- Turning part of a robot's neck; the sensor head bolts on top. 40 a year.
- Datum: lower face. The head's plate lies at 72.
- Two 6805 bearings (37 outside, 7 wide), flush with the two ends. Between them a fixed spacer, 28.5 in diameter.
- Pinion: module 1, 20 teeth, 38 from the axis, its teeth from −1 to 8.
- Head plate: four M5 on a 60 circle at 45°, and two 4 mm pins on that circle at 0° and 190°.
- Stop pin: 6 mm foot, radial at 0°, at height 13. It meets a fixed pin 40 from the axis.
- Home magnet, 3 x 2, in the lower face, 23.5 from the axis at 180°.
- Room: radius 38 up to height 16, then 40.
- Loads: 110 N at the teeth; 18 N m if someone wrenches the head.

Gear, bearing housing and head flange must share one axis, so I make them in one piece. It is turned from 6061-T6 bar, hobbed, and hard anodised so that the teeth wear well.

The pinion's centre distance asks for 2 × 38 − 20 = 56 teeth. They are 7 wide at the lower end, inside the pinion's 9. The body is 46 in diameter. A seat for a bearing at each end stops at a 34 mm bore, which clears the spacer. The flange is 70 across and 8 thick, deep enough for the M5 threads and the pins.

The wall at the stop pin is 6 mm. This is the weak spot. A wrench of 18 N m puts 450 N on the pin at 40 mm radius. The pin's foot then levers in its hole with about 260 MPa at the edges, close to the alloy's yield of 275. Normal turning never gets near that.

The model, in FreeCAD:

```python
"""Pan hub."""

import math
import FreeCAD as App
import Part
from FreeCAD import Vector

DOWEL_PRESS = 3.98
PAN_PIN_Z = 1187
PAN_PIN_HOLE = 6
MODULE = 1
GEAR_TEETH = 56
GEAR_W = 7
BACKLASH = 0.08
PAN_BEARING = 37
PAN_BEARING_W = 7
PAN_HUB_Z, PAN_HUB_D, PAN_HUB_LIP, PAN_FLANGE, PAN_FLANGE_T, HEAD_PCD, HOME_R = 1174, 46, 34, 70, 8, 60, 23.5
MAGNET_D, MAGNET_T = 3, 2
HEAD_DOWEL_ANGLES = (0, 190)  # uneven, so that the head fits one way only
HEAD_Z = 1246
PAN_HUB_L = HEAD_Z - PAN_HUB_Z


def circle_of(r, count, start=0):
    return [(r * math.cos(math.radians(start + 360 * k / count)), r * math.sin(math.radians(start + 360 * k / count))) for k in range(count)]


def turned(*profile):
    """Half the section of a round piece, from (diameter, z) points."""
    points = [Vector(d / 2, 0, z) for d, z in profile]
    return Part.Face(Part.makePolygon(points + points[:1]))


def involute_teeth(teeth):
    """A spur gear's outline, 20 degrees, with a tooth on +x."""
    pitch_r = MODULE * teeth / 2
    base, root, tip = pitch_r * math.cos(math.radians(20)), pitch_r - 1.25 * MODULE, pitch_r + MODULE
    roll = lambda r: math.sqrt(max(r * r / base**2 - 1, 0)) - math.acos(min(base / r, 1))
    half = lambda r: (math.pi * MODULE / 2 - BACKLASH) / (2 * pitch_r) + roll(pitch_r) - roll(r)
    at = lambda r, a: Vector(r * math.cos(a), r * math.sin(a), 0)
    edges = []
    for k in range(teeth):
        a, b = 2 * math.pi * k / teeth, 2 * math.pi * (k + 1) / teeth
        edges += [
            Part.Arc(*[at(r, a - half(r)) for r in (root, pitch_r, tip)]).toShape(),
            Part.LineSegment(at(tip, a - half(tip)), at(tip, a + half(tip))).toShape(),
            Part.Arc(*[at(r, a + half(r)) for r in (tip, pitch_r, root)]).toShape(),
            Part.LineSegment(at(root, a + half(root)), at(root, b - half(root))).toShape(),
        ]
    return Part.Face(Part.Wire(edges))


PAN_SEAT_D = PAN_BEARING - 0.02  # N7
PAN_SEAT = [(PAN_SEAT_D + 1, 0), (PAN_SEAT_D, 0.5), (PAN_SEAT_D, PAN_BEARING_W), (PAN_HUB_LIP, PAN_BEARING_W)]  # one at each end
HEAD_DOWELS = [circle_of(HEAD_PCD / 2, 1, angle)[0] for angle in HEAD_DOWEL_ANGLES]

flange_z = PAN_HUB_L - PAN_FLANGE_T
hub = involute_teeth(GEAR_TEETH).extrude(Vector(0, 0, GEAR_W))
hub = hub.fuse(Part.makeCylinder(PAN_HUB_D / 2, PAN_HUB_L))
hub = hub.fuse(Part.makeCylinder(PAN_FLANGE / 2, PAN_FLANGE_T, Vector(0, 0, flange_z))).removeSplitter()

holes = [Part.makeCylinder(2.5, PAN_FLANGE_T, Vector(x, y, flange_z)) for x, y in circle_of(HEAD_PCD / 2, 4, 45)]
holes += [Part.makeCylinder(DOWEL_PRESS / 2, PAN_FLANGE_T, Vector(x, y, flange_z)) for x, y in HEAD_DOWELS]
holes.append(Part.makeCylinder(PAN_PIN_HOLE / 2, PAN_HUB_D, Vector(0, 0, PAN_PIN_Z - PAN_HUB_Z), Vector(1, 0, 0)))
holes.append(Part.makeCylinder((MAGNET_D + 0.1) / 2, MAGNET_T, Vector(-HOME_R, 0, 0)))  # home magnet
for hole in holes:
    hub = hub.cut(hole)

bore = turned((0, 0), *PAN_SEAT, *[(d, PAN_HUB_L - z) for d, z in PAN_SEAT[::-1]], (0, PAN_HUB_L))
hub = hub.cut(bore.revolve(Vector(0, 0, 0), Vector(0, 0, 1), 360))

result = hub.removeSplitter()
Part.show(result)
```
